Please design a cover that keeps moving air, dust and stray light off the weighing cell inside a balance. Coordinates: centre line, y rearward from 19 mm ahead of the pan's axis, z from the bench.

The cell fills x ±39, y -54 to 138, up to z 82. Above z 81 the housing leaves x ±46, y -65 to 143, up to z 87.5. The cover is fixed to two M3 bosses at (±51, 16), tops at z 23; the floor around them is at z 20.

An 8 mm steel stem rises from the cell at (0, 19) and carries the pan. Any touch spoils the reading. Two cables already lie in place when the cover goes on and leave to the right: one at y -48, z 30, the other at y 106, z 77. There is no load beyond its own weight. 4,000 a year.

There is little room between cell and housing, so the cover is a thin box: 5052 sheet, 0.91 mm, laser-cut and folded. It measures 90 x 204 mm, with its top at z 85.5. That leaves over 2 mm above the cell and 2 mm below the housing. A drawn box would need a deep die for no gain. The corners stay open, so that all four walls fold from one blank.

Two feet, each 24 mm wide, bend outward from the side walls onto the bosses. Everywhere else the walls reach down to z 21, 1 mm clear of the floor; ending at z 26, they would leave 6 mm for air, dust and light. A 1.5 mm slit up to z 26 on both sides of each foot lets it bend apart from the wall.

The stem passes a 13 mm hole with 2.5 mm of air all round. For the cables the right wall has two slots that are open at the bottom, one up to z 41 and one up to z 81.5. The cover can therefore drop over plugged cables and lift off again for adjustment.

Left bare, the corners and slots would let air, dust and light reach the cell, the tall slot alone through an opening 16 mm wide and 60 mm high. Black tape therefore closes the four corners and, once the cover is on, the slots round the cables, where it is peeled off for adjustment. Beside the lower end of the tall slot, the edge of the main board leaves only 2 mm. The strip there keeps its backing on the lowest 10 mm, so that it slides down between wall and board.

What stays open is the ring round the stem and, down at the floor, 1 mm under the walls, 3 mm under the feet and the slits beside them. Settling dust doesn't climb through the gaps at the floor, and air and light get in there only along it. The ring has to stay open, as any touch of the stem spoils the reading; some air, dust and light can still get in there from under the pan.

The model, in CadQuery:

```python
"""Cell cover."""

import cadquery as cq

SIDES = (-1, 1)
CLEAR = {1.6: 1.8, 2.2: 2.5, 3: 3.4, 4: 4.5}
floor_z = 20
pan_y = 19
boss_z = 23  # tops of the two bosses under the feet
cone_d = 8
cover_t, cover_x, cover_y, cover_top = 0.91, 44, (-62, 142), 85.5
cover_spots = [(s * 51, 16) for s in SIDES]


def folded(width, length, height, t):
    """A sheet bent down along both sides at a radius of its thickness, standing on the XY plane."""
    outside = (
        cq.Workplane("XY")
        .box(width, length, height, centered=(True, True, False))
        .edges("|Y and >Z")
        .fillet(2 * t)
    )
    inside = (
        cq.Workplane("XY")
        .box(width - 2 * t, length, height - t, centered=(True, True, False))
        .edges("|Y and >Z")
        .fillet(t)
    )
    return outside.cut(inside)


cover_tab_w, cover_tab_x, cover_tab_z = 24, 56, boss_z + 3  # the feet leave the walls at this height
cover_hem, cover_slit = floor_z + 1, 1.5  # lower end of the walls, slits beside the feet
cable_slots = [(-55, -41, 41), (98, 114, 81.5)]  # from y, to y, top; taped once the cover is on

front, rear = cover_y
x, t, under = cover_x, cover_t, cover_top - cover_t
y0, y1, tab_y = front + 2 * t, rear - 2 * t, cover_spots[0][1]
middle = (0, (front + rear) / 2, cover_hem)
height = cover_top - cover_hem

sides = folded(2 * (x + t), y1 - y0 - 3, height, t).translate(middle)
# Room for the feet and the slits beside them
sides = sides.cut(
    cq.Workplane("XY", origin=(0, tab_y, floor_z))
    .rect(2 * cover_tab_x, cover_tab_w + 2 * cover_slit)
    .extrude(cover_tab_z - floor_z)
)
ends = (
    folded(rear - front, 2 * (x - t - 1.5), height, t)
    .rotate((0, 0, 0), (0, 0, 1), 90)
    .translate(middle)
)
tab = (
    cq.Workplane("XZ", origin=(0, tab_y, 0))
    .moveTo(cover_tab_x, boss_z)
    .lineTo(x + 2 * t, boss_z)
    .tangentArcPoint((x, boss_z + 2 * t), relative=False)
    .lineTo(x, cover_tab_z)
    .lineTo(x + t, cover_tab_z)
    .lineTo(x + t, boss_z + 2 * t)
    .tangentArcPoint((x + 2 * t, boss_z + t), relative=False)
    .lineTo(cover_tab_x, boss_z + t)
    .close()
    .extrude(cover_tab_w / 2, both=True)
)
cover = sides.union(ends).union(tab).union(tab.mirror("YZ"))

cover = cover.cut(
    cq.Workplane("XY", origin=(0, 0, boss_z))
    .pushPoints(cover_spots)
    .circle(CLEAR[3] / 2)
    .extrude(cover_tab_z - boss_z)
)
cover = cover.cut(
    cq.Workplane("XY", origin=(0, pan_y, under - 0.5))
    .circle((cone_d + 5) / 2)
    .extrude(t + 1)
)
for start, end, top in cable_slots:
    bottom = floor_z - 4  # keeps the lower round corners clear of the walls
    cover = cover.cut(
        cq.Workplane("YZ", origin=(x - 0.5, 0, 0))
        .center((start + end) / 2, (bottom + top) / 2)
        .rect(end - start, top - bottom)
        .extrude(2.5)
        .edges("|X")
        .fillet(3)
    )

result = cover
```
